This lining closes the space behind a magazine's slide and shields its cable conduits from dripping oil; it is clamped between the back of a 977 mm long, 150 mm high beam and the cabinet's rear wall. From the beam's lower left corner, eight M8 screws pass at 52, 342, 632 and 922 mm along, 35 and 115 mm up, an M6 earth screw at 752 and 115 mm, and three 40 × 110 mm pads at 122, 487 and 852 mm, 75 mm up. Conduits and their moving bracket reach 359 mm up, the conduits lie up to 59 mm in front of the beam's back, and with the slide at its left end the rear conduit's loop reaches 8.5 mm to the left of the beam, and the front one's to 3.5 mm short of the beam's end. The air inlet, sockets and grommets in the rear wall, between 792 and 995 mm along and from 163 mm up, must stay reachable. Four nuts, 7.9 mm wide, stand 2 mm out of the rear wall at 626 and 882 mm along, 258 and 342 mm up; 40 are built a year.

Lining and drip shelf can be one piece: 3 mm DC01 sheet, laser-cut, folded once and powder-coated. The upright part starts level with the beam's lower edge. The fold puts the shelf's underside at 362 mm, 3 mm above the highest moving part, and the shelf runs 90 mm forward of the beam's back, so drips fall about 30 mm in front of the conduits. At the left the cabinet's front frame leaves no room for a longer shelf. With the loops where the brief has them, the rear conduit's reaches 12.5 mm past the shelf's end and the front one's 0.5 mm, and both catch drips there. The conduits' designer is therefore asked to cut both 40 mm shorter, which draws their loops back by 20 mm, to 7.5 and 19.5 mm inside the shelf's end.

The plate is only clamped, so its screw holes are 11 mm. The cabinet's own holes then decide the position and the plate never fights them. They also let the plate drop 1.5 mm, half the gap under the shelf, so its lower edge is set flush with the beam's before the screws are tightened. The pads pass through windows with 7 mm of room all round and carry no load into the sheet.

Powder-coated all over, the lining would have no sure earth, though a 230 V motor cable runs beside it. So a 40 mm circle round the earth hole is masked on its rear face, and the rear wall's designer is asked to leave the same circle bare on the wall, which the earth screw's serrated washer earths. Between the two bare faces lies the thickness of two coats, about 0.16 mm. The 2 mm wall bends that far under about 4 kN, less than half the M6 screw's pull, and yields slightly as it does; a 25 mm circle would dent it more sharply. The front face keeps its coat, as the screw's thread earths the beam.

At the right the upper part is cut away along a slanted edge, which frees the air inlet, sockets and grommets. The shelf continues above part of this gap and ends short of the plate's right end. Three further holes clear the nuts that stand on the rear wall.

CAD program (CadQuery, mm):

```python
"""Back plate."""

import cadquery as cq

CLEAR = {3: 3.4, 4: 4.5, 5: 5.5, 6: 6.6, 8: 9, 10: 11}


def grid(xs, ys):
    return [(x, y) for y in ys for x in xs]


def shifted(points, x, y):
    return [(x + u, y + v) for u, v in points]


BED_TO = 525
BED_Y = 173
BED_T = 18
BEAM_D = 50
BEAM_H = 150
BEAM_FACED = 1
BEAM_Y = BED_Y + BED_T - BEAM_FACED
BEAM_TOP = BEAM_H / 2
WALL_SCREWS = grid((-400, -110, 180, 470), (-40, 40))
PAD_XS = (-330, 35, 400)
PAD_W = 40
PAD_H = 110
PAD_ROOM = 7
EARTH_AT = (300, 40)  # one screw earths cabinet and beam; round it the lining's rear face is left bare, 40 across
CLINCH_D = 7.9
BACK_PLATE_Y, BACK_PLATE_T, BACK_PLATE_R = BEAM_Y + BEAM_D, 3, 3
SHELF_Z, SHELF_Y, SHELF_FROM, SHELF_TO = 287, 150, -448, 478
BOX_AT = (302, 225)
BOX_HOLES = grid((-128, 128), (-42, 42))


def make_back_plate():
    """The grey lining behind the slide, with the shelf over the conduits. Y counts from its lower edge, X from 452 to the right
    of the beam's left end, and Z forward from the face that lies on the cabinet's rear wall."""
    bend = BACK_PLATE_R + BACK_PLATE_T
    plate = (
        cq.Workplane("YZ", origin=(SHELF_FROM, 0, 0))
        .hLine(SHELF_Z - BACK_PLATE_R + BEAM_TOP)
        .tangentArcPoint((bend, bend))
        .vLineTo(BACK_PLATE_Y - SHELF_Y + BACK_PLATE_T)
        .hLine(-BACK_PLATE_T)
        .vLineTo(bend)
        .tangentArcPoint((-BACK_PLATE_R, -BACK_PLATE_R))
        .hLineTo(0)
        .close()
        .extrude(BED_TO - SHELF_FROM)
    )

    corners = shifted(
        [(BED_TO + 20, BEAM_TOP), (280, BEAM_TOP), (365, 250), (SHELF_TO, 250), (SHELF_TO, SHELF_Z + 20),
         (BED_TO + 20, SHELF_Z + 20)],
        0, BEAM_TOP,
    )
    notch = cq.Workplane("XY").polyline(corners).close().extrude(BACK_PLATE_Y)
    for (x, y), radius in zip(corners[1:4], (6, 6, 3)):
        notch = notch.edges(cq.selectors.NearestToPointSelector((x, y, BACK_PLATE_Y / 2))).fillet(radius)

    windows = (
        cq.Workplane("XY")
        .pushPoints(grid(PAD_XS, [BEAM_TOP]))
        .rect(PAD_W + 2 * PAD_ROOM, PAD_H + 2 * PAD_ROOM)
        .extrude(BACK_PLATE_T)
        .edges("|Z")
        .fillet(PAD_ROOM)
    )

    screw_holes = (
        cq.Workplane("XY")
        .pushPoints(shifted([*WALL_SCREWS, EARTH_AT], 0, BEAM_TOP))
        .circle(CLEAR[10] / 2)
        .extrude(BACK_PLATE_T)
    )
    box_holes = (
        cq.Workplane("XY")
        .pushPoints(shifted(BOX_HOLES, BOX_AT[0], BOX_AT[1] + BEAM_TOP))
        .circle(CLINCH_D / 2 + 2)
        .extrude(BACK_PLATE_T)
    )
    return plate.cut(notch).cut(windows).cut(screw_holes).cut(box_holes)


result = make_back_plate()
```
